This plate carries a work nest along a twin-belt line and is located from below while screws are driven.

Datum: plate centre at belt height; x along the line, y across, z up.

- Side guides are 291 mm apart.
- Two runners, 250 x 28 x 4 mm, lie under its ends at y = ±117 to ±145, on the belts. They have M5 threads at (±41, ±133).
- A lift plate, 70 x 200 mm, bears on the underside. Its two 8 mm pins at (0, ±84) stand 11 mm high, tapered above 4 mm.
- The nest, 92 x 160 mm, sits on top, with M5 threads at (±23, ±70).
- The bit presses with 40 N at up to (±25, ±47).
- Along x, the body may be 120 mm at most, so that a gate fits between carriers.

Quantity: 30 yearly.

The pins set the thickness. They stand 11 mm high, so the plate is 12 mm thick and their tips stay 1 mm below its top.

I mill it from 6061-T6 plate, which is light on the belts at about 1 kg and holds reamed-quality holes. It measures 112 x 290 mm: 1 mm of total play between the guides, and 8 mm inside the limit along the line.

Two rebates, 28 mm wide and 4 mm deep, sink the runners flush, so the underside lies at belt height, where the lift plate meets it. The pin holes are 8.05 mm with a 1 mm chamfer below, to catch the tapered tips. Rebates and pin holes are cut from the same side, which keeps them true to each other.

Nest screws are counterbored 5.5 mm from below, clear of the lift plate. Runner screws are sunk 3.3 mm from above. All bit positions lie within the lift plate's outline, so 40 N cannot tip the carrier.

The part in build123d (millimetres):

```python
"""Carrier."""

from build123d import *

UP = (0, 0, 1)
DOWN = (0, 0, -1)
RIGHT = (1, 0, 0)
REAR = (0, 1, 0)
CLEAR = {3: 3.4, 4: 4.5, 5: 5.5, 6: 6.6, 8: 9.0}  # ISO 273 medium holes
SINK = {3: 6.5, 4: 8.0, 5: 10.0, 6: 11.0, 8: 15.0}  # counterbores for ISO 4762 heads


def at(x=0, y=0, z=0, up=UP, along=None):
    """A place: the piece's z points up, its x along."""
    return Plane((x, y, z), along or (REAR if up[0] else RIGHT), up).location


def grid(dx, dy, x=0, y=0):
    """The corners of a rectangle, or the ends of a line."""
    return sorted({(x + i * dx / 2, y + j * dy / 2) for i in (-1, 1) for j in (-1, 1)})


def pad(w, h, r, z0, z1, spots=((0, 0),), mode=Mode.ADD):
    """Rectangles with round corners, extruded from z0 to z1."""
    with BuildSketch(Plane.XY.offset(z0)) as outline:
        with Locations(*spots):
            RectangleRounded(w, h, r)
    extrude(outline.sketch, z1 - z0, dir=UP, mode=mode)


def boss(d, z0, z1, spots=((0, 0),), on=Pos(), mode=Mode.ADD):
    with Locations(*[on * Pos(x, y, z0) for x, y in spots]):
        Cylinder(d / 2, z1 - z0, align=(Align.CENTER, Align.CENTER, Align.MIN), mode=mode)


def bore(d, z0, z1, spots=((0, 0),), on=Pos()):
    boss(d, z0, z1, spots, on, Mode.SUBTRACT)


def lathed(profile):
    """The solid of a profile of (radius, z) about z."""
    with BuildPart() as solid:
        with BuildSketch(Plane.XZ):
            Polygon(*profile, align=None)
        revolve(axis=Axis.Z)
    return solid.part


def sink(profile, spots, on):
    with Locations(*[on * Pos(x, y) for x, y in spots]):
        add(lathed(profile), mode=Mode.SUBTRACT)


def counterbored(m, through, spots, on, head=None):
    bore(CLEAR[m], -through, 0, spots, on)
    bore(SINK[m], -(head or m + 0.5), 0, spots, on)


CARRIER = (112, 290)
CARRIER_T = 12
CARRIER_HOLE = 8.05
SKID = (250, 28, 4)
SKID_SCREWS = grid(82, 266)
SKID_SINK = 3.3
NEST_SCREWS = grid(46, 140)
LIFT_PINS = grid(0, 168)

with BuildPart() as carrier:
    pad(*CARRIER, 6, 0, CARRIER_T)
    with Locations(*grid(0, CARRIER[1])):
        Box(2 * CARRIER[0], 2 * SKID[1], 2 * SKID[2], mode=Mode.SUBTRACT)  # rebates for the skids
    sink([(0, 0), (CARRIER_HOLE / 2 + 1, 0), (CARRIER_HOLE / 2, -1), (CARRIER_HOLE / 2, -CARRIER_T), (0, -CARRIER_T)], LIFT_PINS, at(up=DOWN))
    counterbored(5, CARRIER_T, NEST_SCREWS, at(up=DOWN))
    counterbored(5, CARRIER_T, SKID_SCREWS, Pos(0, 0, CARRIER_T), SKID_SINK)

result = carrier.part
```
